- Passes the finger's press from an airbrush trigger to the air valve, and carries the trigger's pivot.
- Datum: the pivot axis at rest; distances run down the piston's line of travel.
- Guide bore: 3.3 mm in diameter, with a flat floor at 4.85 mm. A 2 mm hole goes on through the floor.
- A 2 x 1 mm O-ring in a 3.7 mm pocket, from 5.75 to 7.15 mm, must seal on the piston against 5 bar.
- The valve pin's top waits at 7.35 mm, in a 2.2 mm hole that runs from the pocket's end to 8.75 mm. It must be pushed 1.2 mm and no further.
- Trigger: a fork with a 1.5 mm slot and an outer end of 1.6 mm radius about the pivot. It turns on a 1 x 3 mm steel pin that must stay fixed in the piston.
- Above: a 1.2 mm needle, its underside 2.0 mm from the pivot.
- Press: up to 50 N.
- 15,000 a year.

The 50 N must end in the guide bore's floor, not in the valve. So a 3.2 mm collar ends at 3.65 mm and lands after exactly 1.2 mm. It bears on about 4.9 mm², only 10 MPa.

Below it, a 1.95 mm rod passes the floor and reaches the valve pin at 7.35 mm. In the 3.7 mm pocket it squeezes the O-ring by about 12%, light enough to slide easily. The rod's end is chamfered to enter the ring.

Above the collar, two flats leave a tongue 1.4 mm thick for the trigger's slot. They run to 1.8 mm below the pivot, clear of the fork's round end. The cross hole is 0.99 mm, so the 1 mm pin presses in tight. The top is a 1.6 mm radius, which leaves about 0.4 mm under the needle for the valve to close fully.

It is turned from brass, then milled and drilled.

The model, in CadQuery:

```python
"""Piston."""

import math
import cadquery as cq

PLAY = 0.05
AIR_STROKE = 1.2
SLOT_W = 3.3
PISTON_BORE_END = 7.5  # its floor; this, VALVE_PIN_AT and PIVOT_DOWN are measured from the needle's axis
ROD_BORE_D = 2
VALVE_PIN_AT = 10
PIVOT_DOWN = 2.65
PIVOT_D = 1
PIVOT_FIT = 0.01
BALL_R = 1.6
FORK_W = 1.5
COLLAR_D, ROD_D = SLOT_W - 2 * PLAY, ROD_BORE_D - PLAY
COLLAR_END, ROD_END = PISTON_BORE_END - AIR_STROKE - PIVOT_DOWN, VALVE_PIN_AT - PIVOT_DOWN
TONGUE_ACROSS, TONGUE_START, TONGUE_END = FORK_W - 2 * PLAY, -COLLAR_D / 2, BALL_R + 0.2

collar_r = COLLAR_D / 2
arc_mid = collar_r * math.sqrt(0.5)

piston = (
    cq.Workplane("XZ")
    .moveTo(0, TONGUE_START)
    .threePointArc((arc_mid, -arc_mid), (collar_r, 0))
    .lineTo(collar_r, COLLAR_END)
    .lineTo(ROD_D / 2, COLLAR_END)
    .lineTo(ROD_D / 2, ROD_END - 0.3)
    .lineTo((ROD_D - 0.3) / 2, ROD_END)
    .lineTo(0, ROD_END)
    .close()
    .revolve(360, (0, 0, 0), (0, 1, 0))
)

flats = (
    cq.Workplane("XY", origin=(0, 0, TONGUE_START))
    .pushPoints([(0, TONGUE_ACROSS / 2 + 1), (0, -TONGUE_ACROSS / 2 - 1)])
    .rect(6, 2)
    .extrude(TONGUE_END - TONGUE_START)
)

pivot = cq.Workplane("XZ").circle((PIVOT_D - PIVOT_FIT) / 2).extrude(COLLAR_D / 2, both=True)

result = piston.cut(flats).cut(pivot)
```
